A motor sits in a pocket of an aluminium housing on a crawler's scanning arm, and this part closes the pocket against rain and hosing (IP66). Take the middle of the housing's four M3 threads, 58 mm apart along the arm and 45 mm apart in height, as the datum. The pocket reaches from 25 mm on one side to 29 mm on the other, and 23 mm up and down. Round it lies an O-ring of 1 mm cord, which stands 0.25 mm out of its groove and pushes back with about 2 N per mm. The housing's face ends 33 mm out on the motor's side and 26.5 mm above and below. The threads are 7 mm deep. The motor ends 5 mm below the face. Hoses slide past, so nothing should stick out to catch them.

What can go wrong is the lid bowing between its screws and letting the O-ring relax. Taken as a strip 10 mm wide over the 58 mm span, 4 mm of aluminium bows 0.08 mm under 2 N per mm, and a third of the squeeze is lost. At 3 mm it would bow 0.19 mm and lose most of it. So the lid is 4 mm thick.

It's a flat plate of 6061-T6, 66 × 53 mm, milled, tumbled and anodised. The seal's groove is in the housing, so the underside stays plain.

M3 countersunk screws lie flush, and hoses slide over them. With 10 mm of length they reach 6 mm into the threads. Their heads come close to the corners, which are rounded to 4 mm about the screws' own centres. That leaves 0.6 mm of rim at the surface, and 2.3 mm below the countersink. A round ear of 10 mm at each screw would leave 1.6 mm at the surface, but stand 1 mm outside the plate's straight edges. Above, below and on the motor's side those edges are flush with the housing, so the ears would overhang it by 1 mm and a hose could hook under them.

CAD program (CadQuery, mm):

```python
"""Motor lid.

The brief's datum lies at x = 312, z = 44.5 on the housing's face, y = -2.
x runs along the arm toward the motor's side, y out of the housing, z up.
"""

import cadquery as cq

CLEAR = {2: 2.4, 2.5: 2.9, 3: 3.4, 4: 4.5, 5: 5.5}
BEAM_HALF = 339
CAP_W = 6
BEAM_Z = (18, 71)
CASE_X, CASE_Y, LID_X, LID_T = (228, BEAM_HALF + CAP_W), -2, 279, 4
CASE_LID_SCREWS = [(x, z) for x in (283, 341) for z in (22, 67)]


lid = (
    cq.Workplane("ZX", origin=(LID_X, CASE_Y, BEAM_Z[0]))
    .rect(BEAM_Z[1] - BEAM_Z[0], CASE_X[1] - LID_X, centered=False)
    .extrude(LID_T)
    .edges("|Y")
    .fillet(4)  # flush with the housing, each corner round its screw
    .copyWorkplane(cq.Workplane("ZX", origin=(0, CASE_Y + LID_T, 0)))
    .pushPoints([(z, x) for x, z in CASE_LID_SCREWS])
    .cskHole(CLEAR[3], 2.24 * 3, 90)
)

result = lid
```
